Inside a 40 A air plasma torch, this part takes current and air from the lead's M10 x 1 union nut and passes both to a sliding stem. It stands on the floor of an insulator's bore, 14.5 mm wide and 40 mm deep, where high-temperature epoxy holds it, and from that floor the stem's 12.44 mm piston ends 11 mm up at rest, its seal and contact ring work between 4 and 11.5 mm up, and its hollow 4.94 mm tail, with a 3.5 mm air bore, ends 33 mm up. Air of up to 8 bar lifts the stem by 2 mm, where the core must stop it, against a spring of 9.5 mm outside diameter that is 16 mm long at rest and whose room must not hold pressure; leakage may go into the torch's barrel above the insulator, and 500 cores are made a year.

Piston and tail slide in the same piece, so their bores have to share one axis. The core is turned from C360 brass, which conducts and cuts cleanly, with both bores made in one chucking.

Heights are from the insulator's floor.

- **Piston bore:** 12.5 mm wide up to 14 mm, so the contact ring stays on it all through the stroke.
- **Spring room:** 11 mm wide up to 27 mm, which gives the spring its 16 mm.
- **Tail bore:** 5 mm wide up to 35 mm. There it steps down to the 3.5 mm air bore, and this step stops the tail after 2 mm.
- **Vent:** a 2 mm hole empties the spring room. The insulator would cover it, so above 20 mm the outside shrinks from 14.46 to 13 mm, and air escapes upward through the gap.
- **Walls:** at the vent, 40 A / 36 mm² = 1.1 A/mm². Round the piston, 0.8 × 6.25 / 0.98 = 5 MPa at 8 bar.

The model, in FreeCAD:

```python
"""Torch core. Takes current and air from the lead's M10 x 1 union nut; the spring's room is vented into the barrel.
z counts from the tip of the torch's nozzle; the insulator's floor lies at z = 46."""

import FreeCAD as App
import Part
from FreeCAD import Vector

UP = Vector(0, 0, 1)
RIGHT = Vector(1, 0, 0)
FINE = 1  # fine threads
LEAD_IN = 0.5
RELIEF = 2
CENTRING = 0.04  # play on the diameter of the core in the insulator's bore
VENT_HOLE = 2
STEM_BORE = 3.5
TAIL_D = 5
PISTON_D = 12.5
PISTON_TOP = 57
BLOWBACK = 2
SPRING_ROOM = 11
PISTON_ROOM_TOP = PISTON_TOP + BLOWBACK + 1
SPRING_L = 16
CORE_D, CORE_NECK, CORE_Z, CORE_NECK_Z, CORE_STOP, CORE_THREAD, CORE_THREAD_Z, CORE_TOP = 14.5, 13, 46, 66, 81, 10, 92, 102


def turned(*points):
    """Revolves (radius, z) points about z."""
    wire = Part.makePolygon([Vector(r, 0, z) for r, z in points + points[:1]])
    return Part.Face(wire).revolve(Vector(0, 0, 0), UP, 360)


def relief_d(d, pitch):
    """The groove in which an outside thread ends."""
    return d - 1.4 * pitch


foot, neck, shoulder, roof = (CORE_D - CENTRING) / 2, relief_d(CORE_THREAD, FINE) / 2, CORE_THREAD_Z - RELIEF, PISTON_TOP + SPRING_L
core = turned((PISTON_D / 2 + LEAD_IN, CORE_Z), (foot, CORE_Z), (foot, CORE_NECK_Z), (CORE_NECK / 2, CORE_NECK_Z), (CORE_NECK / 2, shoulder), (neck, shoulder), (neck, CORE_THREAD_Z),
              (CORE_THREAD / 2, CORE_THREAD_Z), (CORE_THREAD / 2, CORE_TOP - 0.7), (neck, CORE_TOP), (STEM_BORE / 2, CORE_TOP), (STEM_BORE / 2, CORE_STOP),
              (TAIL_D / 2, CORE_STOP), (TAIL_D / 2, roof), (SPRING_ROOM / 2, roof), (SPRING_ROOM / 2, PISTON_ROOM_TOP), (PISTON_D / 2, PISTON_ROOM_TOP), (PISTON_D / 2, CORE_Z + 1.5))
core = core.cut(Part.makeCylinder(VENT_HOLE / 2, CORE_D / 2, Vector(0, 0, roof - 3), RIGHT))

result = core
Part.show(result)
```
